- Covers the roll drive and terminal box behind a welding robot's elbow, against spatter and knocks.
- Datum: the elbow housing's rear face and the roll axis; distances run backward.
- Seam: a 2 mm rubber strip, squeezed to 1.6 mm. Two 6 mm pins stand 71 mm to each side, 4 mm below the axis.
- Four 10 mm posts, 263 mm long, stand 58 mm to each side, 16 mm above and 26 mm below the axis. Screws in their ends hold the cover.
- Inside: a 60 mm square motor, 82 mm below the axis, back to 193 mm with its plugs; a box 100 mm wide, from 42 below to 34 above the axis, whose leads bend back to 225 mm.
- A 160 mm cross boss, centred 62 mm ahead and 150 mm below, cuts into the lower front.
- Two leads, 7 and 6 mm, leave on the left and must not be threaded through.
- The 200 W motor needs air. 300 a year.

The cover is a deep, tapering shell, open at the front. Sand-cast A356 gives that shape in one piece at 300 a year, and stands up to spatter. The wall is 5 mm, and the tail 11 mm thick.

It is cast rim down round one core. Only the rim and the tail are milled, because they set the length between seam and post ends. The posts' length then fixes the rubber's squeeze, however hard the screws are tightened.

Inside lugs at the rim take the two locating pins. Four 10.2 mm holes in the tail slide over the posts. Between them a 96 × 44 mm window lets warm air out through a separate vent plate.

The underside is deep round the motor and rises toward the tail. A round notch of 83 mm radius clears the cross boss by 3 mm.

The leads pass a 20 mm hole in the left flank. A 9 mm slot joins it to the rim, so they slip out sideways as the cover is drawn off.

The part in CadQuery (millimetres):

```python
"""Rear cover. The origin is the cross boss's centre, 62 mm ahead of the housing's rear face and 150 mm below the roll axis; X runs forward, Y to the left and Z up."""

import math
import cadquery as cq

J4_Z = 150
DRAFT, STOCK = 1.5, 3  # of the sand castings
SLOPE = math.tan(math.radians(DRAFT))
POINT = 0.182  # height of a 140 degree drill point, by its diameter

SEAM_X = -62
TAIL_X = -325
COVER_WALL = 5
GASKET_GAP = 1.6
J3_BOSS_R = 80
SEAM_ROW = (63, 183, 63, 128, 33, 30, 22)
COVER_ROWS = [
    (TAIL_X - STOCK, 56, 164, 56, 124, 48, 122, 12),
    (TAIL_X + 2, 56, 164, 56, 124, 48, 122, 19),
    (TAIL_X + 12, 56, 165, 56, 124, 47, 118, 22),
    (-270, 57, 168, 57, 125, 36, 70, 22),
    (-232, 58, 171, 58, 126, 29, 36, 22),
    (-150, 60, 177, 60, 127, 31, 33, 22),
    (SEAM_X + 1, *SEAM_ROW),
]
SEAM = cq.Plane((SEAM_X, 0, J4_Z), (0, 1, 0), (-1, 0, 0))
COVER_FACE = cq.Plane((SEAM_X - GASKET_GAP, 0, J4_Z), (0, 1, 0), (1, 0, 0))
TAIL = cq.Plane((TAIL_X, 0, J4_Z), (0, 1, 0), (-1, 0, 0))
TIE_TAPS = [(s * 58, v) for s in (1, -1) for v in (-16, 26)]
COVER_DOWELS = [(71, 4), (-71, 4)]
DOWEL_D, DOWEL_DEPTH = 6, 8
TIE_D = 10
VENT_DROP = 5
VENT_WINDOW = (96, 44)
COVER_NOTCH_R = J3_BOSS_R + 3
FLANK = cq.Plane((-94, 58.6, 41.85), (1, 0, 0), (0, math.sin(math.radians(107)), math.cos(math.radians(107))))  # the cover's sloping left side, where the two leads leave
J3_LEAD_EXIT_D, J3_LEAD_EXIT_DEPTH = 20, 14
LEAD_SLOT_W = 9  # from there to the rim: the leads slip out sideways as the cover is drawn off


def flowing(rows, step=14):
    """Rows at even steps, on curves that pass through the given ones and never overshoot them."""
    gaps = [math.hypot(b[0] - a[0], max(abs(v - u) for u, v in zip(a[1:], b[1:]))) for a, b in zip(rows, rows[1:])]
    rates = [[(v - u) / h for u, v in zip(a, b)] for a, b, h in zip(rows, rows[1:], gaps)]
    slopes = [rates[0], *([2 * p * q / (p + q) if p * q > 0 else 0 for p, q in zip(a, b)] for a, b in zip(rates, rates[1:])), rates[-1]]
    count, out = round(sum(gaps) / step), []
    for i in range(count + 1):
        s, k = i * sum(gaps) / count, 0
        while k < len(gaps) - 1 and s > gaps[k]:
            s, k = s - gaps[k], k + 1
        t, h = s / gaps[k], gaps[k]
        out.append([(1 + 2 * t) * (1 - t) ** 2 * a + t * (1 - t) ** 2 * h * p + t * t * (3 - 2 * t) * b + t * t * (t - 1) * h * q for a, b, p, q in zip(rows[k], rows[k + 1], slopes[k], slopes[k + 1])])
    return out


def band(corners, x, spans=24):
    """The outline drawn tight round corner circles (u, v, radius), with draft to both sides of the middle v = 0."""
    corners = [*corners, (max(u + r + abs(v) * SLOPE for u, v, r in corners), 0, 0), (min(u - r - abs(v) * SLOPE for u, v, r in corners), 0, 0)]
    sides = [(math.cos(a), math.sin(a)) for a in (k * math.pi / 360 for k in range(720))]
    sides = [(c, s, max(u * c + v * s + r for u, v, r in corners)) for c, s in sides]

    def point(angle):
        c, s = math.cos(angle), math.sin(angle)
        reach = min(far / (c * nc + s * ns) for nc, ns, far in sides if c * nc + s * ns > 0.1)
        return cq.Vector(x, reach * s, J4_Z + reach * c)

    halves = []
    for start in (0, math.pi):
        points = [point(start + math.pi * k / spans) for k in range(spans + 1)]
        ways = [(point(start + math.pi * (k + 0.4) / spans) - point(start + math.pi * k / spans)) * 2.5 for k in (0, spans - 0.4)]
        halves.append(cq.Edge.makeSpline(points, tangents=ways, parameters=list(range(spans + 1)), scale=False))
    return cq.Wire.assembleEdges(halves)


def elbow_body(rows, wall=0, floor=0, step=14, start=-math.inf):
    """The cover's skin along X, or with a wall the room in it; the wall keeps its thickness where the belly slopes."""
    wires, rows = [], flowing(rows, step)
    for before, (x, top_y, top_z, side_y, side_z, low_y, low_z, radius), after in zip([rows[0], *rows], rows, [*rows[1:], rows[-1]]):
        if x < start:
            continue
        lift = wall * (math.hypot(1, (after[6] - before[6]) / (after[0] - before[0])) - 1)
        spots = [(top_y, top_z), (side_y, side_z + lift / 2), (low_y, max(low_z + lift, floor + radius - wall))]
        wires.append(band([(z - J4_Z, s * y, radius - wall) for y, z in spots for s in (1, -1)], x))
    return cq.Workplane(obj=cq.Solid.makeLoft(wires))


lead_exit = cq.Workplane(FLANK).workplane(offset=3)
notch = cq.Workplane("XZ").circle(COVER_NOTCH_R).extrude(100, both=True)
lead_slot = lead_exit.moveTo(16, 0).rect(32, LEAD_SLOT_W).extrude(-J3_LEAD_EXIT_DEPTH)

# lugs for the dowels
lugs = (
    cq.Workplane(SEAM)
    .workplane(offset=-5)
    .pushPoints([(u + 3 * math.copysign(1, u), v) for u, v in COVER_DOWELS])
    .rect(18, 16)
    .extrude(24)
    .edges("|X")
    .fillet(5)
)

cover_room = (
    elbow_body(COVER_ROWS, COVER_WALL, step=9, start=TAIL_X + 6)
    .union(notch)
    .union(lead_slot)
    .cut(lugs)
)

vent = (
    cq.Workplane(TAIL)
    .moveTo(0, VENT_DROP)
    .rect(*VENT_WINDOW)
    .extrude(-14)
    .edges("|X")
    .fillet(8)
)

tie_holes = cq.Workplane(TAIL).pushPoints(TIE_TAPS).circle((TIE_D + 0.2) / 2).extrude(-14)

# reamed hole, with the drill's tip behind it
reamed = (
    cq.Workplane("XZ")
    .polyline([
        (0, 0),
        (DOWEL_D / 2, 0),
        (DOWEL_D / 2, -DOWEL_DEPTH),
        (DOWEL_D / 2 - 0.1, -DOWEL_DEPTH),
        (DOWEL_D / 2 - 0.1, -DOWEL_DEPTH - 1),
        (0, -DOWEL_DEPTH - 1 - POINT * (DOWEL_D - 0.2)),
    ])
    .close()
    .revolve(360, (0, 0, 0), (0, 1, 0))
    .val()
)
dowel_holes = (
    cq.Workplane(COVER_FACE)
    .pushPoints([(u, -v) for u, v in COVER_DOWELS])
    .eachpoint(lambda loc: reamed.moved(loc), True)
)

cover = (
    elbow_body(COVER_ROWS, step=9)
    .cut(cover_room)
    # both ends faced
    .cut(cq.Workplane(COVER_FACE).moveTo(0, -45).rect(200, 230).extrude(12))
    .cut(cq.Workplane(TAIL).rect(200, 140).extrude(12))
    .cut(vent)
    .cut(tie_holes)
    .cut(dowel_holes)
    .cut(lead_exit.circle(J3_LEAD_EXIT_D / 2).extrude(-J3_LEAD_EXIT_DEPTH))
)

result = cover
```
